Four of these hold a drone's payload frame at a set distance below its landing-gear clamps.

- The clamp's flat underside and the payload plate's top face are 21.5 mm apart.
- From above, an M4 screw comes 6.5 mm out of the clamp. Its axis is 6 mm from the clamp's end and 11 mm from either side.
- From below, an M4 x 8 screw passes through the 2 mm plate.
- The part must be held from turning while the upper screw is driven.
- The payload pulls down with 90 N in all at full thrust, shared by four.
- The payload frame is taken off for service, but this part should then stay on the clamp.
- Outdoors. The yearly need is 160.

Its length sets the payload plate's level, so it is turned from aluminium bar and faced to 21.5 mm.

The 12 mm diameter is the largest that stays within the clamp's end, 6 mm from the screw. A wide foot steadies the payload against swaying. The pull is only 90 / 4 = 23 N, so 6061 is ample.

One M4 thread runs right through: there is no blind hole to clear of chips, and either screw can use it. The upper screw engages 6.5 mm and the lower one 6, which leaves 9 mm between their tips. Each end can therefore be undone alone.

Two flats, 10 mm apart and 7 long, take a spanner at the clamp end. Chamfers of 0.2 mm let the faces seat flat.

The part in CadQuery (millimetres):

```python
"""Payload post."""

import cadquery as cq

PLATE = 2
PAYLOAD_POST_FLATS = 10
FLATS_LONG = 7
ARCH_Z = 300
ARCH_THICK = 7
CLAMP_FLOOR = 3
CLAMP_Z = ARCH_Z - ARCH_THICK / 2 - CLAMP_FLOOR
UPPER_Z = 270  # the plate's underside
POST_OUTER_D = 12
POST_BORE = 4
POST_LONG = CLAMP_Z - UPPER_Z - PLATE
RING_CHAMFER = 0.2


def spanner_flats(wide, z0, z1):
    return (
        cq.Workplane("XY", origin=(0, 0, z0))
        .pushPoints([(0, 0.75 * wide), (0, -0.75 * wide)])
        .rect(2 * wide, wide / 2)
        .extrude(z1 - z0)
    )


result = (
    cq.Workplane("XY")
    .circle(POST_OUTER_D / 2)
    .extrude(POST_LONG)
    .edges("%CIRCLE")
    .chamfer(RING_CHAMFER)
    .cut(cq.Workplane("XY").circle(POST_BORE / 2).extrude(POST_LONG))
    .cut(spanner_flats(PAYLOAD_POST_FLATS, POST_LONG - FLATS_LONG, POST_LONG))
)
```
